One sheet of the core that carries a servo motor's magnets.
- Datum: shaft axis.
- Shaft: 24.04 mm, with one straight keyway 4 mm wide, its floor at radius 10.4.
- Magnets: ten round the core, flat-based, 12.2 mm wide and 4 mm thick; their crowns must come to radius 24.4.
- There are two rows of magnets, each on a pack 35 mm long. The stator makes the torque ripple every 6°, so the rows must stand 3° apart.
- Torque: 21 Nm peak. Speed: 6000 rpm.
- The packs are handled and pressed on as solid blocks.
- Yearly need: 2.8 million sheets.

The rotor's field hardly changes as it turns, so a 0.5 mm sheet of M400-50A will do. A progressive die stamps it and presses each sheet onto the last by five half-sheared pegs.

The outside has ten flats at radius 20.4. Nibs 0.6 mm high between them leave 12.4 mm for each 12.2 mm magnet and set its place while the glue cures.

A tab in the bore enters the keyway. It lies 1.5° off the line between two poles. With one pack turned over, the same sheet gives rows 3° apart on a straight keyway. Each tab's flank bears over 0.83 mm, from its rounded corner to the bore. At 21 Nm the tabs bear on the keyway with about 32 MPa, which the steel carries easily, even without the help of the 0.04 mm press fit.

Five 4 mm holes pilot the strip in the die. Holes and pegs lie behind the middles of the poles, where the core carries least flux.

CAD program (CadQuery, mm):

```python
"""Rotor lamination."""

import math
import cadquery as cq


def sin(degrees):
    return math.sin(math.radians(degrees))


def cos(degrees):
    return math.cos(math.radians(degrees))


def polar(radius, degrees):
    return radius * cos(degrees), radius * sin(degrees)


def swung(corner, degrees):
    x, y = corner
    return x * cos(degrees) - y * sin(degrees), x * sin(degrees) + y * cos(degrees)


LOCK_W = 2.6
LOCK_H = 0.2
LOCK_TIGHT = 0.02
POLES, SKEW, CORE_FLAT, CORE_BORE, CORE_SHEET = 10, 3, 20.4, 24, 0.5
CORE_HOLE_D, CORE_HOLES = 4, [polar(16.2, 72 * k) for k in range(5)]
CORE_LOCKS = [polar(17.5, 36 + 72 * k) for k in range(5)]
CORE_KEY_W = 4
CORE_KEY_PLAY = 0.02
CORE_KEY_R = 10.7
CORE_KEY_ANGLE = 90 - SKEW / 2  # the rear pack is turned over, which staggers the rows
MAGNET_W = 12.2
NIB_H = 0.6
NIB_Y = MAGNET_W / 2 + 0.1
NIB_MIDDLE = math.hypot(CORE_FLAT + NIB_H / 2, NIB_Y)  # between the feet and the tips of the nibs


def core_corners():
    """Ten flats, with a nib between each two magnets."""
    y = NIB_Y
    one = [(CORE_FLAT + NIB_H, -y), (CORE_FLAT, -y), (CORE_FLAT, y), (CORE_FLAT + NIB_H, y)]
    return [swung(c, k * 360 / POLES) for k in range(POLES) for c in one]


def from_axis(edge):
    return math.hypot(edge.Center().x, edge.Center().y)


def interlocked(blank, sheet, locks):
    """A sheet with its interlocks: pegs above, pits below."""
    pegs = cq.Workplane("XY", origin=(0, 0, sheet)).pushPoints(locks).rect(LOCK_W, LOCK_W).extrude(LOCK_H)
    pits = cq.Workplane("XY").pushPoints(locks).rect(LOCK_W - LOCK_TIGHT, LOCK_W - LOCK_TIGHT).extrude(LOCK_H)
    return blank.union(pegs).cut(pits)


blank = (
    cq.Workplane("XY")
    .polyline(core_corners())
    .close()
    .extrude(CORE_SHEET)
    .edges("|Z")
    .filter(lambda e: from_axis(e) < NIB_MIDDLE)
    .fillet(0.1)
    .edges("|Z")
    .filter(lambda e: from_axis(e) > NIB_MIDDLE)
    .fillet(0.3)
)

key = (
    cq.Workplane("XY")
    .box(CORE_KEY_W, CORE_KEY_W - CORE_KEY_PLAY, CORE_SHEET, centered=(False, True, False))
    .edges("|Z")
    .fillet(0.3)
    .translate((CORE_KEY_R, 0, 0))
    .rotate((0, 0, 0), (0, 0, 1), CORE_KEY_ANGLE)
)
bore = cq.Workplane("XY").circle(CORE_BORE / 2).extrude(CORE_SHEET).cut(key)
holes = cq.Workplane("XY").pushPoints(CORE_HOLES).circle(CORE_HOLE_D / 2).extrude(CORE_SHEET)

result = interlocked(blank, CORE_SHEET, CORE_LOCKS).cut(bore).cut(holes)
```
